One ball bearing, 60 x 78 x 10 mm, locates a robot's wrist sideways in the right cheek of its forearm. The outer ring is pressed into the cheek, an aluminium casting bored to N7, against a shoulder and ends flush with the cheek's outer face, which is your datum with the bearing's axis. Over the years it could creep outward; the wrist pushes sideways with up to about 400 N. Stop it from doing so.

The outer ring's inside edge is at 71.7 mm diameter. A flange of 66 mm diameter turns with the wrist and stands 3 mm out of the face. A moving cable coil begins 5.5 mm out. Ahead of the axis a cover gasket leaves only 45 mm of radius free; behind the axis the cheek is open and solid enough to tap, 15 mm thick. The space is dry. Quantity: 800 a year.

A flat ring over the bearing's edge is enough, but it can't count on the press fit. N7 gives anything from 0.039 mm of grip to 0.004 mm of play, and a cheek that warms by 20 °C opens about 0.015 mm more than the steel ring. So this part has to bear the 400 N by itself. I laser-cut it from 2 mm DC01 sheet and zinc plate it.

The bore is 73 mm. It overlaps the outer ring by 2.5 mm all round, stays off the bearing's seal, and clears the turning flange by 3.5 mm. The outside is 43 mm in radius, to fit inside the gasket.

That leaves no room for screws in front, so all four M4 sit behind the axis, on a 46 mm radius between 125° and 235°, and the outline swells round them. Low button heads end just over 4 mm above the face, under the cable coil. The price is that the front of the ring is unsupported and could spring a little; there only the 10 mm deep seat keeps the bearing from tipping. The back has to take the whole push, over about 75 mm of arc between the outer screws and at most 46 − 36.5 = 9.5 mm inside them: 400 × 9.5 / (75 × 2² / 6) = 76 MPa, and DC01 yields at 140 MPa or more.

The part in build123d (millimetres):

```python
"""Bearing keeper."""

import math
from functools import cache
from typing import NamedTuple
from build123d import *

CENTRE = (0, 0)
PITCH = {3: 0.5, 4: 0.7, 5: 0.8, 6: 1, 8: 1.25, 10: 1.5, 12: 1.75, 16: 2}
TAP_DRILL = {3: 2.5, 4: 3.3, 5: 4.2, 6: 5, 8: 6.8, 10: 8.5, 12: 10.2, 16: 14}
CLEARANCE = {3: 3.4, 4: 4.5, 5: 5.5, 6: 6.6, 8: 9, 10: 11, 12: 13.5, 16: 18}
COUNTERBORE = {3: 6.5, 4: 8, 5: 10, 6: 11, 8: 15, 10: 18, 12: 20, 16: 32}
CAP_HEAD = {3: (5.5, 2.5), 4: (7, 3), 5: (8.5, 4), 6: (10, 5), 8: (13, 6), 10: (16, 8), 12: (18, 10), 16: (24, 14)}  # ISO 4762: head, key
BUTTON_HEAD = {4: (7.6, 2.5), 6: (10.5, 4), 8: (14, 5)}  # ISO 7380


def sense(way):
    return -1 if way[0] == "-" else 1


def spot(way, level, at=CENTRE):
    u, v = at
    return Vector({"X": (level, u, v), "Y": (u, level, v), "Z": (u, v, level)}[way[-1]])


def toward(way):
    return spot(way, sense(way))


def plane(way, level):
    """The sketch plane at that level."""
    flat = {"X": Plane.YZ, "Y": Plane.XZ, "Z": Plane.XY}[way[-1]]
    return Plane(spot(way, level), flat.x_dir, flat.z_dir)


def stand(way, level, at=CENTRE, turn=0):
    """The place of a piece whose own z looks that way."""
    return Plane(spot(way, level, at), plane(way, 0).x_dir, toward(way)).location * Rot(0, 0, turn)


def point(frame, x=0, y=0, z=0):
    return [round(c, 4) for c in (frame * Pos(x, y, z)).position]


def polar(radius, angle, at=CENTRE):
    return at[0] + radius * math.cos(math.radians(angle)), at[1] + radius * math.sin(math.radians(angle))


def disc(d, at=CENTRE):
    return [(*at, d / 2)]


def outline(circles, way="Z", level=0):
    """The face inside an outline."""
    if len(circles) == 1:
        u, v, r = circles[0]
        return plane(way, level) * Face(Wire.make_circle(r, Plane((u, v, 0))))
    normals = []
    for (u0, v0, r0), (u1, v1, r1) in zip(circles, circles[1:] + circles[:1]):
        normals.append(math.degrees(math.atan2(v1 - v0, u1 - u0) - math.acos((r0 - r1) / math.hypot(u1 - u0, v1 - v0))))
    edges = []
    for k, (u, v, r) in enumerate(circles):
        arrive, leave, after = normals[k - 1], normals[k], circles[(k + 1) % len(circles)]
        sweep = (leave - arrive) % 360 - (360 if r < 0 else 0)
        if r:
            edges.append(Edge.make_three_point_arc(*(polar(r, arrive + sweep * f, (u, v)) for f in (0, 0.5, 1))))
        edges.append(Edge.make_line(polar(r, leave, (u, v)), polar(after[2], leave, after)))
    return plane(way, level) * Face(Wire(edges))


def half_section(profile):
    """A face in XZ through (radius, z) or (radius, z, corner radius)."""
    face = Face(Wire.make_polygon([p[:2] for p in profile]))
    for r, z, corner in (p for p in profile if len(p) == 3):
        face = face.fillet_2d(corner, [face.vertices().sort_by_distance((r, z, 0))[0]])
    return Plane.XZ * face


def turned(profile, way="Z", at=CENTRE):
    return stand(way[-1], 0, at) * Solid.revolve(half_section(profile), 360, Axis.Z)


class Holes(NamedTuple):
    """kind: drill (through), blind, flat (counterbore or spot face), ream or tap."""

    name: str
    way: str
    top: float
    depth: float
    d: float
    points: list
    kind: str = "drill"
    fine: float = 0

    @property
    def pitch(self):
        return self.fine or PITCH[self.d]

    @property
    def drilled(self):
        """Diameter and full depth of the drilling."""
        if self.kind == "tap":
            return self.d - self.fine if self.fine else TAP_DRILL[self.d], self.depth + 2 * self.pitch
        return (self.d - 0.2, self.depth + 1) if self.kind == "ream" else (self.d, self.depth)

    def solids(self, point_angle=140):
        d, depth = self.drilled
        tip = 0 if self.kind in ("drill", "flat") else d / 2 / math.tan(math.radians(point_angle / 2))
        wider = [(d / 2, -self.depth), (self.d / 2, -self.depth)] if d < self.d else []
        hole = turned([(0, -depth - tip), (d / 2, -depth), *wider, (self.d / 2, 0), (0, 0)])
        return [stand(self.way, self.top, p) * hole for p in self.points]

    def threads(self, place=Location()):
        """The threads, as seen from a piece that stands at that place."""
        mouths = [place.inverse() * stand(self.way, self.top, p) for p in self.points]
        return [{"male": False, "d": self.d, "pitch": self.pitch, "from": point(m), "to": point(m, 0, 0, -self.depth)} for m in mouths]


def machine(*features, place=Location()):
    """Cuts features from the part being built, which stands at that place among them."""
    for feature in features:
        add([place.inverse() * solid for solid in feature.solids()], mode=Mode.SUBTRACT)


class Screws(NamedTuple):
    """A pattern of screws whose heads look that way and bear at seat; their threads begin at face."""

    name: str
    way: str
    seat: float
    face: float
    points: list
    d: int
    length: int
    standard: str = "ISO4762"

    def tapped(self, depth=0):
        depth = depth or math.ceil(self.length - abs(self.seat - self.face) + 1.6 * PITCH[self.d])
        return Holes(self.name, self.way, self.face, depth, self.d, self.points, "tap")

    def clear(self, depth=0):
        return Holes(self.name, self.way, self.seat, depth or abs(self.seat - self.face), CLEARANCE[self.d], self.points)

    def sunk(self, depth, d=0):
        return Holes(self.name, self.way, self.seat + sense(self.way) * depth, depth, d or COUNTERBORE[self.d], self.points, "flat")

    def on(self, link):
        screw = (make_cap_screw if self.standard == "ISO4762" else make_button_screw)(self.d, self.length)
        return [link * stand(self.way, self.seat, p) * screw for p in self.points]

    @property
    def names(self):
        return copies(self.name, len(self.points))


def copies(piece, count):
    return [f"{piece}-{k + 1}" for k in range(count)]


BEARING = (60, 78, 10)  # 6812
CHEEK = 60
KEEPER_T = 2
KEEPER_BOLTS = Screws("Keeper screw", "-Y", -CHEEK - KEEPER_T, -CHEEK, [polar(46, angle) for angle in (125, 160, 200, 235)], 4, 10, "ISO7380")


class Blank(NamedTuple):
    """A flat piece: its thickness, its outline, the outlines cut out of it, and the holes drilled after."""

    t: float
    edge: list
    cutouts: list
    holes: list = []


KEEPER = Blank(KEEPER_T, [(*CENTRE, 43), *((*at, 5.5) for at in KEEPER_BOLTS.points)], [disc(BEARING[1] - 5), *(disc(CLEARANCE[KEEPER_BOLTS.d], at) for at in KEEPER_BOLTS.points)])


def hexagon(across, start, end):
    with BuildPart() as prism:
        with BuildSketch(Plane.XY.offset(start)):
            RegularPolygon(across / 2, 6, major_radius=False)
        extrude(amount=end - start)
    return prism.part


def shank(d, length):
    return [(0, -length), (d / 2 - 0.4, -length), (d / 2, 0.4 - length), (d / 2, 0)]


@cache
def make_cap_screw(d, length):
    head, key = CAP_HEAD[d]
    with BuildPart() as screw:
        revolve(half_section([*shank(d, length), (head / 2, 0), (head / 2, 0.9 * d), (head / 2 - 0.1 * d, d), (0, d)]), Axis.Z)
        add(hexagon(key, 0.45 * d, d), mode=Mode.SUBTRACT)
    return screw.part


@cache
def make_button_screw(d, length):
    (head, key), high = BUTTON_HEAD[d], 0.55 * d
    with BuildPart() as screw:
        revolve(half_section([*shank(d, length), (head / 2, 0), (head / 2, 0.25 * high, 0.2 * high), (0.22 * head, high), (0, high)]), Axis.Z)
        add(hexagon(key, 0.4 * high, high), mode=Mode.SUBTRACT)
    return screw.part


blank = KEEPER

with BuildPart() as part:
    with BuildSketch():
        add(outline(blank.edge))
        for cutout in blank.cutouts:
            add(outline(cutout), mode=Mode.SUBTRACT)
    extrude(amount=blank.t)
    machine(*blank.holes)

result = part.part
```
